- Where a bolt crosses a thin aluminium boom, this piece spreads its pull over the tube's wall.
- Boom: 50 mm outside, 0.8 mm wall; the piece is bonded to its underside.
- Bolt: M5 in an 8 mm sleeve that passes right through the boom. The sleeve's 12 mm flange bears on the piece from below.
- On tightening, the tube is squeezed by 0.5 mm before the sleeve seats.
- Closest pair of bolts: 52 mm apart along the boom.
- Load: up to 748 N of pull at a wing bolt, reversing in flight, on top of the squeeze.
- Outdoors. 360 a year.

Directly under the flange the pull would land on about 60 mm2 of a 0.8 mm wall and dent it. A curved shell spreads it. Mine is 32 mm long and covers 45 degrees to each side of the bolt, which gives over 1,000 mm2 of projected area. Two of them on bolts 52 mm apart still leave 20 mm between.

It is 1.5 mm thick, nearly twice the tube's wall, so that it bends less than the wall it protects. Because it shares the tube's local bending and must spring back after each reversal, I choose 7075-T6.

The blank is a plain rectangle cut by laser, rolled to an inside radius of 25.1 mm. That leaves 0.1 mm for the bond. Rolling strains the outer face by about 3 per cent, which the sheet takes. The 8.2 mm hole is drilled in a jig after rolling, so it stays round and square to the boom.

CAD program (FreeCAD, mm):

```python
"""Boom clamp. x is the boom's axis; the piece is drawn on top of the boom, and turned over to lie on its underside."""

import math

import FreeCAD as App
import Part
from FreeCAD import Vector

GLUE = 0.1  # bond line
BOOM_D = 50
SLEEVE_HOLE = 8.2
CLAMP_L = 32
CLAMP_T = 1.5
CLAMP_ANGLE = 45


def boom_shell(length, thick, angle, holes, hole_d):
    """Rolled to lie on a boom, so many degrees to each side of its top."""
    r_in = BOOM_D / 2 + GLUE
    r_out = r_in + thick
    y, z = math.sin(math.radians(angle)), math.cos(math.radians(angle))
    x0 = -length / 2

    in_left, in_top, in_right = Vector(x0, -r_in * y, r_in * z), Vector(x0, 0, r_in), Vector(x0, r_in * y, r_in * z)
    out_left, out_top, out_right = Vector(x0, -r_out * y, r_out * z), Vector(x0, 0, r_out), Vector(x0, r_out * y, r_out * z)
    profile = Part.Wire([
        Part.Arc(in_left, in_top, in_right).toShape(),
        Part.LineSegment(in_right, out_right).toShape(),
        Part.Arc(out_right, out_top, out_left).toShape(),
        Part.LineSegment(out_left, in_left).toShape(),
    ])
    shell = Part.Face(profile).extrude(Vector(length, 0, 0))
    for x in holes:
        shell = shell.cut(Part.makeCylinder(hole_d / 2, BOOM_D, Vector(x, 0, 0)))
    return shell


CLAMP = (CLAMP_L, CLAMP_T, CLAMP_ANGLE, [0], SLEEVE_HOLE)

result = boom_shell(*CLAMP)
Part.show(result)
```
